The rotor shaft of a 6000 rpm servo motor is also its output, with a 14 k6 x 30 end and M5 centre thread in front of the mounting face. Measured back from that face it carries a 17 mm bearing at 12 to 24 mm, located both ways; rotor cores of 17 mm bore at 40 to 139 mm, with a 3 mm balance ring at each end and 3 x 3 x 20 keys centred at 56.5, 89.5 and 122.5 mm; a brake hub of 14.5 mm bore at 162 to 174 mm; a 12 mm bearing at 192 to 200 mm; and an encoder with an 8 mm bore and an M3 centre screw, ending at 216 mm. It takes 8.7 N m, and shocks of 710 N across the middle of its output end and 142 N along it; yearly need is 3,000.

C45 bar is turned, keyseated and ground between centres, so all seats share one axis.

A 21 mm collar behind the front bearing locates it, and a circlip groove in front holds it the other way. At the groove, 16.2 mm across, the shock gives 710 x 27/417 = 46 MPa. Even tripled for the notch, that is far below yield.

Behind the collar every seat is smaller than the one before: 16.97, 14.53, 12.005 and 7.98 mm. Cores, hub, bearing and encoder therefore all go on from the rear without scraping a finer seat.

- Both bearing journals are 0.005 mm over nominal, for a light press.
- The core seat is 0.03 mm under the bore, which leaves room for adhesive.
- The hub seat is 0.03 mm over its bore, for a press fit.

The three keyseats lie in one line, so one setting of the cutter makes them all.

The model, in build123d:

```python
"""Shaft."""

from functools import cache
from math import radians, tan
from build123d import *

FLANGE = 70
HALF = FLANGE / 2
PLAY = 0.02
TIGHT = 0.03
STACK_AT = 40
SHAFT_D, SHAFT_L, CENTRE_SINK_D, CENTRE_DEPTH = 14, 30, 7.5, 12.5  # IEC 60072 shaft end 14 k6 x 30, DIN 332 centre hole M5
FRONT_BEARING, FRONT_AT = (17, 40, 12, 24.4), 12  # 6203: bore, outside, width, inner ring
REAR_BEARING, REAR_AT = (12, 28, 8, 17.1), 192  # 6001
SHAFT_CLIP = (16.2, 1, 1.1)
COLLAR_D, CORE_SEAT_D, HUB_SEAT_D, TAIL_D, TAIL_SINK_D, SHAFT_END = 21, 17, 14.5, 8, 4, 216
ROWS = 3
ROW_L = 33
ROW_STARTS = [STACK_AT + k * ROW_L for k in range(ROWS)]
ROTOR_KEY = 3
ROTOR_KEY_L = 20
KEYSEAT = 1.8
KEY_END_PLAY = 0.2
BOND_GAP = 0.03
BALANCE_T = 3
HUB_L = 12
HUB_AT = 162
SHAFT_END_D = SHAFT_D + 0.006
JOURNAL_OVER = 0.005
FRONT_JOURNAL_D, REAR_JOURNAL_D = FRONT_BEARING[0] + JOURNAL_OVER, REAR_BEARING[0] + JOURNAL_OVER
THREAD = {2.5: (2.9, 2.05, 0.45), 3: (3.4, 2.5, 0.5), 4: (4.5, 3.3, 0.7), 5: (5.5, 4.2, 0.8)}
TAIL_TAP = 8
DOWN = (Align.CENTER, Align.CENTER, Align.MAX)
CUT = Mode.SUBTRACT


def slope(angle):
    return tan(radians(angle))


def outline(points, plane=Plane.XY, radius=0):
    with BuildSketch(plane) as sketch:
        with BuildLine():
            Polyline(*points, close=True)
        face = make_face()
        if radius:
            fillet(sketch.vertices(), radius)
    return [f if f.normal_at().dot(plane.z_dir) > 0 else -f for f in sketch.sketch.faces()][0]


def lathe(points):
    """Half section, as (radius, z), for a revolve about Z."""
    return outline(points, Plane.XZ)


def drill_depth(size, depth):
    return depth + 1.6 * THREAD[size][2]


@cache
def tapped(size, depth):
    """A blind tapped hole along -z: thread, the tap drill's run-on and its point."""
    core, deep = THREAD[size][1] / 2, drill_depth(size, depth)
    with BuildPart() as hole:
        revolve(lathe([(0, 0), (size / 2, 0), (size / 2, -depth), (core, -depth), (core, -deep), (0, -deep - core * slope(20))]), Axis.Z)
    return hole.part


def shaft_steps():
    """(diameter, from, to), front to rear; the cores are keyed and bonded, the hub is pressed on."""
    collar, hub_end = FRONT_AT + FRONT_BEARING[2], REAR_AT + REAR_BEARING[2] + 1
    return [(SHAFT_END_D, -SHAFT_L, 0), (FRONT_JOURNAL_D, 0, collar), (COLLAR_D, collar, STACK_AT - BALANCE_T),
            (CORE_SEAT_D - BOND_GAP, STACK_AT - BALANCE_T, HUB_AT), (HUB_SEAT_D + TIGHT, HUB_AT, HUB_AT + HUB_L + 1),
            (HUB_SEAT_D - 0.4, HUB_AT + HUB_L + 1, REAR_AT), (REAR_JOURNAL_D, REAR_AT, hub_end), (TAIL_D - PLAY, hub_end, SHAFT_END)]


SHAFT_CHAMFERS = [0.8, 0.8, 0, 0.5, 0.2, 0, 0.4, 0.5]
ROTOR_KEYS = [z + ROW_L / 2 for z in ROW_STARTS]


def shaft_contour():
    """(radius, z) along the outside, with a lead-in on each seat's outer end."""
    points = []
    for k, ((d, a, b), c) in enumerate(zip(shaft_steps(), SHAFT_CHAMFERS)):
        r = d / 2
        points += [(r, a), (r, b)] if not c else [(r - c, a), (r, a + c), (r, b)] if k < 2 else [(r, a), (r, b - c), (r - c, b)]
    return points


with BuildPart() as shaft:
    revolve(lathe([(0, -SHAFT_L), *shaft_contour(), (0, SHAFT_END)]), Axis.Z)
    revolve(lathe([(SHAFT_CLIP[0] / 2, FRONT_AT), (HALF, FRONT_AT), (HALF, FRONT_AT - SHAFT_CLIP[2]), (SHAFT_CLIP[0] / 2, FRONT_AT - SHAFT_CLIP[2])]), Axis.Z, mode=CUT)
    with BuildSketch(Plane((0, CORE_SEAT_D / 2 - KEYSEAT, 0), x_dir=(0, 0, 1), z_dir=(0, 1, 0))):
        with Locations(*[(z, 0) for z in ROTOR_KEYS]):
            SlotOverall(ROTOR_KEY_L + KEY_END_PLAY, ROTOR_KEY)
    extrude(amount=ROTOR_KEY, mode=CUT)
    with Locations(Location((0, 0, -SHAFT_L), (180, 0, 0))):
        add(tapped(5, CENTRE_DEPTH), mode=CUT)
        Cone(0, CENTRE_SINK_D / 2, CENTRE_SINK_D / 2 / slope(30), align=DOWN, mode=CUT)
    with Locations((0, 0, SHAFT_END)):
        add(tapped(3, TAIL_TAP), mode=CUT)
        Cone(0, TAIL_SINK_D / 2, TAIL_SINK_D / 2 / slope(30), align=DOWN, mode=CUT)

result = shaft.part
```
